Column in a robot hand's heel, carrying the palm and the thumb's swing drive. Origin: wrist axis at the foot; x to the index finger, y to the back, z up.
- Foot: platform channel from y −18.4 to 4; four M2.5 screws at x ±4.8, y −13 and 0.5.
- Thumb carrier: 22.9 mm high from z 12.4, on a vertical 4 × 30 mm dowel at x 20.1, y −26, from z 8.9. It swings ±45°; a 2.5 mm stop pin, 6.2 mm from the dowel's axis, stands at x 16.3, y −21.1 in mid-swing.
- Worm: level at z 19.6, 15.2 mm behind the dowel, 4° off x. Bushes of 12 and 4.5 mm. Its 12 mm motor lies toward the little finger.
- Palm frame: on a face at y −11.4; four M2.5 screws at x −4.5 and 6, z 34.6 and 40.6.
- Worm's motor plate: 13.9 mm deep, 14.9 mm high; four M1.6 screws, 5.3 mm to front and back of the worm's axis and 5.8 mm above and below it.
- Palm shell: one M1.6 screw at x −4.8, z 5.8, on a face at y −21.6. The thumb's bellows pass close to the lower flange's nose and, with their rim, to the column's upper front.
- Index finger's motor: 12 mm, upright behind the worm's far end, at x 27, y 1.
- Loads: 560 N along the worm; 80 N toward the back at z 168.
- 500 yearly.

The dowel and the worm must keep their 15.2 mm spacing under load, so both sit in one block of 7075-T6. It is milled, with a separate set-up for the 4° worm bores.

Two flanges, 3.5 mm thick and 23 mm apart, hold the dowel and leave the carrier 0.1 mm of end play. The lower bore is reamed to 3.99 mm and grips the dowel. The upper, at 4.02 mm, lets it pass. An arc slot, 2.6 mm wide, in the upper flange stops the pin at both ends of the swing.

The motor's room cuts deep into the column, so a brace runs past it on the palm side. At the foot, a 6 mm high heel reaches back to y 4. With 80 N at 168 mm, the column tips about that edge, 17 mm from the front screws, which then pull about 380 N each.

Deep inside corners have a 2.7 mm radius for a long cutter.

CAD program (CadQuery, mm):

```python
"""Swing housing, drawn with its foot at z = 21, so heights here are 21 more than in the brief. The column between platform and frame: it holds the worm and both ends of the thumb's shaft. A brace spans the motor's room, and a heel widens the foot."""

import cadquery as cq
from math import cos, dist, radians, sin, sqrt

COLLAR_TOP = 21
SHELL_SCREWS = [(-17, 88), (-33.6, 57.6), (-4.8, 26.8)]
BUSH_FLANGE = (9.5, 0.75)
LEAD_IN = 0.3
SPIGOT_H = 0.8
PLATE_SCREW = (5.3, 5.8)
PLATE_THREAD_L = 4.8
THRUST_D = 12
THRUST_H = 4.5
SHIM_T = 0.3
FOOT_T = 6.8
THRUST_FACE = SPIGOT_H + SHIM_T + THRUST_H
END_FLANGE_T = 0.5
DEEP_CORNER_R = 2.7
SWING_X, SWING_Y, SWING_BEARING, SWING_RANGE = 20.1, -26, 38, (-45, 45)
CARRIER_FOOT = 34.1
MODULE = 0.8
WHEEL_TEETH = 28
WORM_PITCH_D = 8
WORM_L = 8
WORM_Z = 40.6
WORM_SKEW = 4
WORM_MIDDLE = 15
WORM_ROOM_D = 10
WORM_END_BUSH = {"bore": 3, "seat": 4.5, "flange": 6, "length": 3}
WORM_BAY = WORM_MIDDLE + WORM_L / 2 + END_FLANGE_T - FOOT_T
STOP_PIN_Y = -6.2
STOP_SLOT_W = 2.6
WHEEL_PITCH_R = MODULE * WHEEL_TEETH / 2
CENTRES = WHEEL_PITCH_R + WORM_PITCH_D / 2
HOUSING_FRONT, HOUSING_BACK, HOUSING_LEFT, HOUSING_TOP, HEEL = -18.4, -4.5, -8.5, 64.3, (4, 6)
FLANGE_R, FLANGE_T, SPINE_FRONT, SPINE_LEFT, MOTOR_ROOM = 4, 3.5, -13.8, 9.9, (7.3, 20.4)
BRACE, BRACE_FRONT = [(HOUSING_LEFT, 26), (-7, 24.5), (0, 24.5), (7.5, 32.5), (7.5, 48), (2, 54), (HOUSING_LEFT, 54)], -21.6
WORM_BRIDGE_X, MOTOR_RELIEF, NOSE_BEVEL, RIM_RELIEF = 26.8, (23.6, -5.6), 1.2, (3, -17.5, 58.5)
SHAFT_FOOT, SHAFT_L, SHAFT_TIGHT, SHAFT_FREE = CARRIER_FOOT - BUSH_FLANGE[1] - FLANGE_T, 30, 3.99, 4.02  # reamed for ISO 8734 pins 4 m6
FOOT_SCREWS, FRAME_SCREWS = [(x, y) for x in (-4.8, 4.8) for y in (-13, 0.5)], [(x, z) for x in (-4.5, 6) for z in (55.6, 61.6)]
FRAME_FRONT = -11.4
FRAME_FOOT = 48.6
FOOT_HOLLOW = (-6.2, 4.5)
LIGHTENING_D = 7


def turned(point, angle, about=(0, 0)):
    c, s = cos(radians(angle)), sin(radians(angle))
    return about[0] + point[0] * c - point[1] * s, about[1] + point[0] * s + point[1] * c


def corners(point):
    return [(a * point[0], b * point[1]) for a in (1, -1) for b in (1, -1)]


def outline(points, radius=0, at=()):
    """A polygon whose corners are rounded: those whose numbers are given."""
    shape = cq.Sketch().polygon([*points, points[0]])
    if radius:
        rounded = [points[k] for k in at]
        shape = shape.vertices().filter(lambda v: any(dist((v.X, v.Y), p) < 0.01 for p in rounded)).fillet(radius).reset()
    return shape


SWING_DRIVE = (
    cq.Location((SWING_X, SWING_Y, 0))
    * cq.Location((0, 0, 0), (0, 0, 1), WORM_SKEW)
    * cq.Location(cq.Plane((-WORM_MIDDLE, CENTRES, WORM_Z), (0, 1, 0), (1, 0, 0)))
)


def drive_seats(bay, bush, depth):
    """Bores of a drive: its bearing, its end bush and the four tapped holes for the motor plate."""
    return (
        cq.Workplane("XY").circle(THRUST_D / 2).extrude(depth)
        .union(cq.Solid.makeCone(THRUST_D / 2 + LEAD_IN, THRUST_D / 2, LEAD_IN))
        .union(cq.Workplane("XY", origin=(0, 0, FOOT_T + bay - 0.1)).circle(bush["seat"] / 2).extrude(bush["length"] + 0.6))
        .union(cq.Workplane("XY").pushPoints(corners(PLATE_SCREW)).circle(0.8).extrude(PLATE_THREAD_L + 0.6))
    )


def lead_in(d):
    """The chamfer of a bore that enters along -z."""
    return cq.Solid.makeCone(d / 2 - LEAD_IN, d / 2 + LEAD_IN, 2 * LEAD_IN, cq.Vector(0, 0, -2 * LEAD_IN))


def stop_arc(y):
    """Start, middle and end of the stop pin's way over the thumb's swing."""
    return [turned((0, y), SWING_BEARING + 180 - swing, (SWING_X, SWING_Y)) for swing in (SWING_RANGE[0], 0, SWING_RANGE[1])]


axis, low, top, edge, right = (SWING_X, SWING_Y), SHAFT_FOOT, SHAFT_FOOT + SHAFT_L, SWING_X + FLANGE_R, -HOUSING_LEFT
side = [(HOUSING_LEFT, COLLAR_TOP), (right, COLLAR_TOP), (right, COLLAR_TOP + 3), (SWING_X - FLANGE_R, low), (edge, low), (edge, low + FLANGE_T), (WORM_BRIDGE_X, WORM_Z - 3),
        (WORM_BRIDGE_X, WORM_Z + 3), (edge, FRAME_FOOT + 0.5), (edge, top), (SPINE_LEFT, top), (right, HOUSING_TOP), (HOUSING_LEFT, HOUSING_TOP)]
carrier_room = [(SPINE_LEFT, low + FLANGE_T), (30, low + FLANGE_T), (30, top - FLANGE_T), (SPINE_LEFT, top - FLANGE_T)]
lower = outline([(edge, SWING_Y), (edge, HOUSING_FRONT), (SWING_X - FLANGE_R, HOUSING_FRONT), (SWING_X - FLANGE_R, SWING_Y)])
upper = outline([(edge, SWING_Y), (edge, HOUSING_FRONT), (SPINE_LEFT - 0.5, HOUSING_FRONT), (SPINE_LEFT - 0.5, SWING_Y - 1.8), turned((FLANGE_R, 0), 255, axis)], 2, (3,))

housing = (
    cq.Workplane("XZ", origin=(0, HOUSING_BACK, 0))
    .placeSketch(outline(side, DEEP_CORNER_R, (2, 5, 8, 10)))
    .extrude(HOUSING_BACK - HOUSING_FRONT)
)
housing = housing.union(
    cq.Workplane("XZ", origin=(0, HOUSING_FRONT, 0)).polyline(BRACE).close().extrude(HOUSING_FRONT - BRACE_FRONT)
)
housing = housing.union(
    cq.Workplane("XY")
    .box(2 * right, HEEL[0] - HOUSING_BACK, HEEL[1], centered=(True, False, False))
    .translate((0, HOUSING_BACK, COLLAR_TOP))
)
housing = housing.cut(
    cq.Workplane("XZ", origin=(0, SPINE_FRONT, 0))
    .placeSketch(outline(carrier_room, DEEP_CORNER_R, (0, 3)))
    .extrude(10)
)

for z, root in ((low, lower), (top - FLANGE_T, upper)):
    flange = cq.Workplane("XY", origin=(*axis, z)).circle(FLANGE_R).extrude(FLANGE_T)
    housing = housing.union(cq.Workplane("XY", origin=(0, 0, z)).placeSketch(root).extrude(FLANGE_T).union(flange))
for z, d in ((low + FLANGE_T, SHAFT_TIGHT), (top, SHAFT_FREE)):
    housing = housing.cut(cq.Workplane("XY", origin=(*axis, z)).circle(d / 2).extrude(-FLANGE_T))
housing = housing.cut(lead_in(SHAFT_FREE).moved(cq.Location((*axis, top))))

# a bevel, for the stretched bellows
housing = housing.cut(
    cq.Workplane("XY")
    .box(2 * FLANGE_R, NOSE_BEVEL * sqrt(2), NOSE_BEVEL * sqrt(2))
    .rotate((0, 0, 0), (1, 0, 0), 45)
    .translate((SWING_X, SWING_Y - FLANGE_R, low))
)

inner, outer = stop_arc(STOP_PIN_Y + STOP_SLOT_W / 2), stop_arc(STOP_PIN_Y - STOP_SLOT_W / 2)
housing = housing.cut(
    cq.Workplane("XY", origin=(0, 0, top))
    .moveTo(*inner[0])
    .threePointArc(inner[1], inner[2])
    .tangentArcPoint(outer[2], relative=False)
    .threePointArc(outer[1], outer[0])
    .tangentArcPoint(inner[0], relative=False)
    .close()
    .extrude(-FLANGE_T)
)

motor_room = (
    cq.Workplane("XY")
    .box(20, MOTOR_ROOM[1], 30, centered=(False, True, False))
    .edges("|X").fillet(DEEP_CORNER_R)
    .translate((-MOTOR_ROOM[0], 0, -30))
)
worm_room = (
    drive_seats(WORM_BAY, WORM_END_BUSH, THRUST_FACE + SHIM_T)
    .union(cq.Workplane("XY").circle(WORM_ROOM_D / 2).extrude(FOOT_T + WORM_BAY))
)
housing = housing.cut(cq.Workplane(obj=motor_room.val().moved(SWING_DRIVE)))
housing = housing.cut(cq.Workplane(obj=worm_room.val().moved(SWING_DRIVE)))

foot = cq.Workplane("XY", origin=(0, 0, COLLAR_TOP))
housing = housing.cut(foot.pushPoints(FOOT_SCREWS).circle(1.25).extrude(6.8))
housing = housing.cut(foot.center(0, FOOT_HOLLOW[0]).circle(LIGHTENING_D / 2).extrude(FOOT_HOLLOW[1]))
housing = housing.cut(cq.Workplane("XZ").pushPoints(FRAME_SCREWS).circle(1.25).extrude(20))
housing = housing.cut(
    cq.Workplane("XY").box(60, 10, 20, centered=(True, False, False)).translate((0, FRAME_FRONT, FRAME_FOOT))
)

# room for the index finger's motor
housing = housing.cut(
    cq.Workplane("XY").box(5, 5, 20, centered=(False, False, True)).translate((*MOTOR_RELIEF, WORM_Z))
)

# room for the rim of the bellows
housing = housing.cut(
    cq.Workplane("XY")
    .box(20, 2, 10, centered=False)
    .edges("|Y").fillet(DEEP_CORNER_R)
    .translate((RIM_RELIEF[0] - 20, RIM_RELIEF[1] - 2, RIM_RELIEF[2]))
)

housing = housing.cut(
    cq.Workplane("XZ", origin=(0, BRACE_FRONT, 0)).pushPoints(SHELL_SCREWS[-1:]).circle(0.8).extrude(-5)
)

result = housing
```
